Design the bracket that hangs a steered front wheel's kingpin under the frame of a 270 g model car; 120 a year. The datum is the kingpin axis at the frame's underside. The frame has two 1 mm ribs across the car, 11.4 mm apart about the axis, and 2.5 mm holes 7 mm inboard, 3 mm ahead and behind. It is 4 mm thick there, and 2.2 x 9.5 mm thread-forming screws come down through these holes. The kingpin is a flanged brass sleeve 4 mm across that turns with the wheel's carrier. Between its flange, 21.5 mm down, and the steering knuckle above, 15.3 mm down, 6.2 mm is free. The knuckle is rounded to 4 mm radius about the axis. A servo's flank is 10 mm inboard. At the sleeve's level its horn swings 30° each way about an axis 16 mm inboard; it points forward, 6.2 mm wide at the root and 4.4 mm at 17.5 mm out. A hand on the car loads the wheel with 13 N, 22.5 mm outboard.

The space between knuckle and servo sets the shape: a 5 mm wall, 4.5 to 9.5 mm inboard, clears each by 0.5 mm. A foot reaches out from it under the knuckle. I print it solid in PETG, standing on the foot, and drill the pivot and pilots.

The foot is 5.7 mm thick, which leaves the kingpin 0.5 mm of end play. Its bore is 4.1 mm for the 4 mm sleeve. The wall is 11 mm wide and fits between the ribs, so the two screws need not locate it along the car.

The horn passes the wall's inner corners at full lock. A 1.5 mm chamfer leaves 0.9 mm; square corners would leave 0.2 mm.

The wheel's 13 N bends the wall with 13 x 29.5 = 384 N mm, about 10 MPa. This pulls across the printed layers, so it needs a load test. The same load pulls on each screw with about 70 N, which the test must cover too.

The part in build123d (millimetres):

```python
"""Kingpin bracket. Origin on the kingpin, on top of the foot; the wall stands toward +y."""

from build123d import *

lead_in = 0.4
pilot_d = 1.8
pilot_mouth_d = pilot_d + 2 * lead_in
belly = 33.5  # top of the frame; this and foot_top are heights above the floor
kingpin_y = 16
sleeve_play = 0.1
sleeve_lead_in = 0.3
kingpin_sleeve = dict(d=4, length=11.5, flange_d=7, flange=0.5)
pivot_sleeve = dict(d=3, length=4.5, flange_d=4.5, flange=0.3)
horn_sleeve_d = 3
kingpin_bore, pivot_bore, horn_bore = (d + sleeve_play for d in (kingpin_sleeve["d"], pivot_sleeve["d"], horn_sleeve_d))
foot_top, foot_thick = 13.7, 5.7
bracket_wide, bracket_inside, bracket_wall = 11, 6.5, 5
horn_relief = 1.5  # off the wall's inner corners, which the horn passes at full lock
bracket_screws = (-3, 3)
bracket_screw_y = bracket_inside + bracket_wall / 2
frame_thick = 4
post_hole = 9


def span(x0, x1, y0, y1):
    """A rectangle between its edges."""
    with BuildSketch(mode=Mode.PRIVATE) as sketch:
        with Locations(((x0 + x1) / 2, (y0 + y1) / 2)):
            Rectangle(abs(x1 - x0), abs(y1 - y0))
    return sketch.sketch


def from_below(x, y, z):
    return Location((x, y, z), (180, 0, 0))


wall_from = kingpin_y - bracket_inside - bracket_wall
top = belly - frame_thick - foot_top
with BuildPart() as bracket:
    with BuildSketch():
        Circle(bracket_wide / 2)
        add(span(-bracket_wide / 2, bracket_wide / 2, 0, wall_from + bracket_wall))
    extrude(amount=-foot_thick)
    with BuildSketch():
        add(span(-bracket_wide / 2, bracket_wide / 2, wall_from, wall_from + bracket_wall))
    extrude(amount=top)
    chamfer(bracket.edges().filter_by(Axis.Z).group_by(Axis.Y)[-1], horn_relief)
    chamfer(bracket.faces().sort_by(Axis.Z)[-1].edges().filter_by(Axis.Y), lead_in)
    with Locations(from_below(0, 0, -foot_thick)):
        CounterSinkHole(kingpin_bore / 2, kingpin_bore / 2 + sleeve_lead_in, counter_sink_angle=90)
    with Locations(*[(x, kingpin_y - bracket_screw_y, top) for x in bracket_screws]):
        CounterSinkHole(pilot_d / 2, pilot_mouth_d / 2, post_hole, 90)

result = bracket.part
```
